A refrigerator door turns on two fixed steel pins, one at the bottom and one at the top. This bearing sits between pin and door, once at each end; 20 a year.

- Pin: 7.9 mm across. It rises from a collar 14 mm across and reaches 10.5 mm beyond it.
- Door: an aluminium bar 10 mm thick and 25 mm wide, with an 11 mm reamed hole.
- The gap between collar and bar is 4 mm at the bottom, where the door's weight rests, and 5 mm at the top.
- Load: 250 N sideways at either end, and 230 N downward at the bottom, when a child hangs on the open door.
- Motion: 110 degrees, by hand, many times a day.
- No grease near food, no squeak, and it must not work its way out of the bar.
- Cold, damp air and wiping water.

Without grease, acetal on steel runs quietly and doesn't mind water. The bush is turned and reamed in one go from bar.

The sleeve is 11.06 mm across for a press fit in the 11 mm hole, and 10 mm long, as the bar is thick. A small chamfer at its end leads it in. The bore is 8 mm, which gives the pin 0.1 mm of play before pressing. The thin wall passes the squeeze of 0.06 mm on to the bore, so about 0.04 mm is left after. That is enough to turn; if a pin drags, the 8 mm reamer goes through the pressed bush once more.

A rim 15 mm across and 4 mm thick fills the gap at the bottom and carries the door on the pin's collar. The door's weight keeps it there. At the top the same rim leaves 1 mm of end play, and since it lies between bar and collar, the bush can't walk out.

The sideways load presses hardest at the top, where the pin's full width reaches only 8.7 mm into the bush: 250 / (7.9 × 8.7) = 3.6 MPa. The downward load makes 2.2 MPa on the collar. Both are low for acetal.

CAD program (CadQuery, mm):

```python
"""Hinge bush."""

import cadquery as cq

PIN_D = 8
SLEEVE_D = 11
SLEEVE_RIM = 15
SLEEVE_RIM_T = 4
CAP = (25, 10)


def turn(*profile):
    """Revolves an outline of (radius, z) points about Z."""
    return cq.Workplane("XZ").polyline(profile).close().revolve(360, (0, 0, 0), (0, 1, 0))


EDGE_BREAK = 0.5


def bush_outline():
    """Its rim lies between the door's bar and the pin's collar, so that it can't walk out."""
    r = SLEEVE_D / 2 + 0.03
    return [(SLEEVE_RIM / 2, -SLEEVE_RIM_T), (SLEEVE_RIM / 2, 0), (r, 0), (r, CAP[1] - EDGE_BREAK), (r - 0.3, CAP[1])]


bush = turn((PIN_D / 2, -SLEEVE_RIM_T), *bush_outline(), (PIN_D / 2, CAP[1]))

result = bush
```
